This bracket hangs a small sheet-steel junction box and a cable tray on the side of a sprue picker's lifting carriage, and also forms the box's wall on that side. Taking the upper of the carriage's two M5 threads as datum, the lower thread is 29 mm below it, the box spans 23 to 79 mm to the rear and 25 to 84 mm down, and the tray joins at the box's rear end, 33 to 79 mm down. Box, tray and hoses weigh about 15 N, centred some 120 mm behind the threads, and stops of the carriage can multiply that by five; 300 brackets go out yearly.

The load hangs well behind the screws: 75 N × 0.12 m = 9 N m at a hard stop. Over the 29 mm between the screws that is about 310 N each, which two M5 screws hold.

A flat plate does the whole job. It is laser-cut from 5 mm S235, which welds to the thin box and tray, and has no bends. Its rear part has the outline of the box's side, 56 mm long and 59 mm high, so no separate wall is needed. From there it widens forwards and upwards to a lug that reaches 10 mm above the upper screw and 9 mm ahead of both.

At the screws the plate is still about 73 mm deep, so bending in its plane stays near 2 N/mm². The two holes are 5.5 mm. Rounded corners at the outline's turns suit the paint; only the two rear ones, where box and tray are welded on, stay square.

The model, in FreeCAD:

```python
"""Tray ear. The junction box's wall on the carriage's side, which hangs box and tray on the carriage.

x runs forwards, y up, and z outwards from the carriage's face; the upper thread, the brief's datum, is at x = -68, y = 12.
"""

import math

import FreeCAD as App
import Part
from FreeCAD import Vector

SCREWS = {2.5: (0.45, 2.9, 5, 4.5, 2), 3: (0.5, 3.4, 6.5, 5.5, 2.5), 4: (0.7, 4.5, 7.5, 7, 3), 5: (0.8, 5.5, 9.5, 8.5, 4),
          6: (1, 6.6, 11, 10, 5), 8: (1.25, 9, 14, 13, 6), 10: (1.5, 11, 17.5, 16, 8)}
WALL_TOP = 20
SIDE_ROWS = (12, -17)
TRAY_SCREW_X = -68
BOX_REAR = -147
BOX_FRONT = -91
BOX_LOW = -72
BOX_TOP = -13
EAR_T = 5


def drill(shape, places, d, depth):
    return shape.cut([Part.makeCylinder(d / 2, depth, Vector(x, y, 0)) for x, y in places])


def outline(corners, z=0):
    """A face through corners (u, v) or (u, v, radius)."""
    points = [Vector(c[0], c[1], z) for c in corners]
    ends, arcs = [], []
    for i, (u, v, *radius) in enumerate(corners):
        p = points[i]
        if not radius:
            ends.append((p, p))
            arcs.append(None)
            continue
        r = radius[0]
        back = (points[i - 1] - p).normalize()
        ahead = (points[(i + 1) % len(points)] - p).normalize()
        half = back.getAngle(ahead) / 2
        setback = r / math.tan(half)
        start, end = p + back * setback, p + ahead * setback
        middle = p + (back + ahead).normalize() * (r / math.sin(half) - r)
        ends.append((start, end))
        arcs.append(Part.Arc(start, middle, end).toShape())

    edges = []
    for i, arc in enumerate(arcs):
        if arc:
            edges.append(arc)
        edges.append(Part.LineSegment(ends[i][1], ends[(i + 1) % len(ends)][0]).toShape())
    return Part.Face(Part.Wire(edges))


def prism(corners, start, end):
    return outline(corners, start).extrude(Vector(0, 0, end - start))


front, top = TRAY_SCREW_X + 9, WALL_TOP + 2
part = prism([(BOX_REAR, BOX_LOW), (BOX_FRONT + 6, BOX_LOW, 3), (front, -40, 5), (front, top, 4), (front - 20, top, 6), (BOX_FRONT - 6, BOX_TOP, 6), (BOX_REAR, BOX_TOP)], 0, EAR_T)
part = drill(part, [(TRAY_SCREW_X, y) for y in SIDE_ROWS], SCREWS[5][1], EAR_T)

result = part
Part.show(result)
```
